- Floor of a robot's upper tier. Coordinates from its centre: x across, y rearward, in mm.
- Lies on 30 mm slotted rails centred at x ±275, x ±70, y ±290 and y ±200. The frame is 580 × 610, with 30 mm corner posts and brackets reaching 28 along the rails.
- Lift screw housing at (0, 0): 40 spigot, four M5 on a 54 circle. It presses down with 2,000 N, 3,000 peak.
- Lift motor at (0, 66): 50 spigot, four M5 on 70. The two are geared together.
- Deck guides at (±166.5, ±240): two M8 each from below, 30 apart in y. Each has a foot 25 × 50 and tips it with up to 90 N m when 1,000 N stands 250 mm off the deck's centre, and 170 at the deck's corner. Moving legs, 45 × 38, pass at (±204.5, ±240), with guards screwed on below.
- M8 tie screws at (±170, ±200).
- Cable ducts, 34, at (±222, 20); lamp leads at (±135, −264).
- 60 mm fans at (±115, 244); air inlet at (−100, −244).
- Electronic units on M4 and M3.
- 50 a year.

The lift's thrust and the tipping of the deck guides both bend the plate. The rails at x ±70 leave 110 mm free between them, so 2,000 N in the middle bends the plate with 55 N m. I count only a strip 76 mm wide, net of the bore and short of the motor's hole. At 7.94 mm that gives 69 MPa, and 103 at the peak, against 240 for 6061-T6. A rear guide tipped forward by 90 N m asks more. Its foot bears on the rail's edge at y 215 and pulls the plate up against the M6 screw at y 290, 75 mm away, with 1,200 N. At the foot's rear edge, 25 mm from that screw, this bends the plate with 30 N m. Over the foot's own 25 mm of width that is 114 MPa, and 216 with the load at the deck's corner. The plate holds, but it is the guides that set its thickness. The plate is also thick enough to hold M5, M4 and M3 threads itself, so the units need no nuts below.

The blank is laser-cut. The 40 and 50 mm bores set the gears' centre distance of 66 mm, so both are finished in one set-up on the router. The screw holes are then drilled and tapped in a jig.

The corners are notched 1 mm clear of posts and brackets. The leg openings are 50 by 43 mm, which leaves 2.5 mm all round. Three slots, 42 by 7 mm, lie under each fan and at the inlet. Twelve M6 screws hold the plate to the rails.

CAD program (build123d, mm):

```python
"""Upper floor."""

import math
from build123d import *

PLATE = 7.94
CLEAR = {3: 3.4, 4: 4.5, 5: 5.5, 6: 6.6, 8: 9, 10: 11}
PROFILE = 30
HALF = PROFILE / 2
END_RAIL, SIDE_RAIL = 520, 550
INNER_X, INNER_Y = END_RAIL / 2, SIDE_RAIL / 2
RAIL_X, RAIL_Y = INNER_X + HALF, INNER_Y + HALF
FRAME_X, FRAME_Y = INNER_X + PROFILE, INNER_Y + PROFILE
BRACKET = 28
COLUMN_X, COLUMN_Y = 170, 200
LIFT_RAIL_X = 70
MOTOR_PILOT = 50
MOTOR_CIRCLE = 70
HOUSING_PILOT = 40
HOUSING_CIRCLE = 54
HOUSING_TURN = 22.5  # degrees; keeps the housing's screws clear of the screw heads under the lift's nut, which comes down onto the housing
MODULE = 1.5
GEAR_TEETH = 66
PINION_TEETH = 22
LIFT_MOTOR_Y = MODULE * (GEAR_TEETH + PINION_TEETH) / 2
GUIDE_X = 178
GUIDE_Y = 240
GUIDE_HEIGHT = 30
LEG = (22, 38)
LEG_SEAT = 3
LEG_FOOT_TIP = (4, 16)
LEG_ROOM = 2.5
LEG_X = GUIDE_HEIGHT - LEG_SEAT
LEG_WAY, LEG_WAY_R = (LEG_X + LEG[0] - LEG_FOOT_TIP[0] + 2 * LEG_ROOM, LEG[1] + 2 * LEG_ROOM), 4
LEG_WAY_X = GUIDE_X + (LEG_FOOT_TIP[0] + LEG_X + LEG[0]) / 2
GUARD_HOLES = 76
GUARD_PEG_PITCH = 32
RISER = (25, 50)
RISER_SEAT = 2
RISER_HOLES = 30
RISER_X = (RISER_SEAT - RISER[0]) / 2
DUCT_X = 222
DUCT_Y = 20
DUCT_D = 34
DUCT_HOLES = 48
FAN_HOLES = 50
FAN_X = 115
FAN_Y = 244
VENT_W = 7
VENT_L = 42
VENT_PITCH = 15
INLET_X = -100
LAMP_LEAD_X = 135
LAMP_LEAD_Y = 264
LEAD_HOLE = 12
RING = (18, 20, 10)
UPPER_RING_X = 50
UPPER_RING_Y = -75
FOOT = 12
DRIVER = (106, 76, 35)
COMPUTER, RADIO, SOUNDER = (120, 110, 52), (80, 56, 26), (40, 40, 24)
DIN_HOLES = 120
COMPUTER_AT, LIFT_DRIVER_AT, RADIO_AT, SOUNDER_AT, DIN_AT = (-140, 115), (140, 115), (100, -224), (-40, -240), (150, -95)
BOARD_HOLES = (110, 80)
BOARD_AT = (-150, -95)
CUT = Mode.SUBTRACT
SIDES = (-1, 1)


def grid(dx, dy, x=0, y=0):
    """The four corners of a rectangle about (x, y)."""
    return [(x + i * dx / 2, y + j * dy / 2) for i in SIDES for j in SIDES]


def pair(dx, x=0, y=0):
    return [(x + i * dx / 2, y) for i in SIDES]


def circle_of(d, count=4, start=45, x=0, y=0):
    turns = [math.radians(start + k * 360 / count) for k in range(count)]
    return [(x + d / 2 * math.cos(t), y + d / 2 * math.sin(t)) for t in turns]


def holes(d, points):
    with Locations(*points):
        Hole(d / 2)


def foot_holes(size, at, turned=False):
    """The two screws of a flanged electric unit."""
    reach = size[0] + FOOT
    return [(at[0], at[1] + s * reach / 2) for s in SIDES] if turned else pair(reach, *at)


RISER_SCREWS = [(x, y + s * RISER_HOLES / 2) for x, y in grid(2 * (GUIDE_X + RISER_X), 2 * GUIDE_Y) for s in SIDES]
FLOOR_SCREWS = grid(2 * (GUIDE_X + RISER_X), 2 * RAIL_Y) + grid(2 * RAIL_X, 400) + grid(2 * LIFT_RAIL_X, 50)
FLOOR_UNITS = [("Computer", COMPUTER, COMPUTER_AT, True), ("Servo driver", DRIVER, LIFT_DRIVER_AT, True), ("Radio", RADIO, RADIO_AT, False), ("Sounder", SOUNDER, SOUNDER_AT, False),
               *[("Cable ring", RING, at, False) for at in pair(2 * UPPER_RING_X, 0, UPPER_RING_Y)]]
FANS, LAMP_WAYS = pair(2 * FAN_X, 0, FAN_Y), pair(2 * LAMP_LEAD_X, 0, -LAMP_LEAD_Y)
FAN_SCREWS = [(x + k * FAN_HOLES / 2, y + k * FAN_HOLES / 2) for x, y in FANS for k in SIDES]
DUCTS = pair(2 * DUCT_X, 0, DUCT_Y)
DUCT_SCREWS = [(x, y + s * DUCT_HOLES / 2) for x, y in DUCTS for s in SIDES]
BOARD_SCREWS = [(k * BOARD_HOLES[0] / 2, s * BOARD_HOLES[1] / 2) for k in (-1, 0, 1) for s in SIDES]
BOARD_POSTS = [(BOARD_AT[0] + x, BOARD_AT[1] + y) for x, y in BOARD_SCREWS]
LEG_WAYS = grid(2 * LEG_WAY_X, 2 * GUIDE_Y)
GUARD_SCREWS = [p for way in LEG_WAYS for p in pair(GUARD_HOLES, *way)]
GUARD_PEG_HOLES = [p for s in SIDES for p in grid(2 * LEG_WAY_X + GUARD_HOLES, GUARD_PEG_PITCH, 0, s * GUIDE_Y)]
HOUSING_SCREWS = circle_of(HOUSING_CIRCLE, start=HOUSING_TURN)
FLOOR_TAPS = {
    5: HOUSING_SCREWS + circle_of(MOTOR_CIRCLE, y=LIFT_MOTOR_Y),
    4: [p for _, *unit in FLOOR_UNITS for p in foot_holes(*unit)] + FAN_SCREWS + DUCT_SCREWS + GUARD_SCREWS + pair(DIN_HOLES, *DIN_AT),
    3: BOARD_POSTS}
COLUMNS = grid(2 * COLUMN_X, 2 * COLUMN_Y)


def notched_plate():
    """A plate that lies on the bottom rails of a tier, notched round the posts and their brackets."""
    gap = 1
    with BuildSketch() as sketch:
        Rectangle(2 * (FRAME_X - gap), 2 * (FRAME_Y - gap))
        with Locations(*grid(2 * FRAME_X, 2 * FRAME_Y)):
            Rectangle(2 * (PROFILE + gap), 2 * (PROFILE + BRACKET + gap), mode=CUT)
            Rectangle(2 * (PROFILE + BRACKET + gap), 2 * (PROFILE + gap), mode=CUT)
    return sketch.sketch


with BuildPart() as part:
    with BuildSketch():
        add(notched_plate())
        with Locations(*FANS, (INLET_X, -FAN_Y)):
            with GridLocations(VENT_PITCH, 0, 3, 1):
                SlotOverall(VENT_L, VENT_W, rotation=90, mode=CUT)
        with Locations(*LEG_WAYS):
            RectangleRounded(*LEG_WAY, LEG_WAY_R, mode=CUT)
    extrude(amount=PLATE)
    holes(HOUSING_PILOT, [(0, 0)])
    holes(MOTOR_PILOT, [(0, LIFT_MOTOR_Y)])
    holes(CLEAR[8], COLUMNS + RISER_SCREWS)
    holes(DUCT_D + 1, DUCTS)
    holes(LEAD_HOLE, LAMP_WAYS)
    holes(CLEAR[6], FLOOR_SCREWS)
    holes(CLEAR[4], GUARD_PEG_HOLES)
    for m, points in FLOOR_TAPS.items():
        holes(m, points)

result = part.part
```
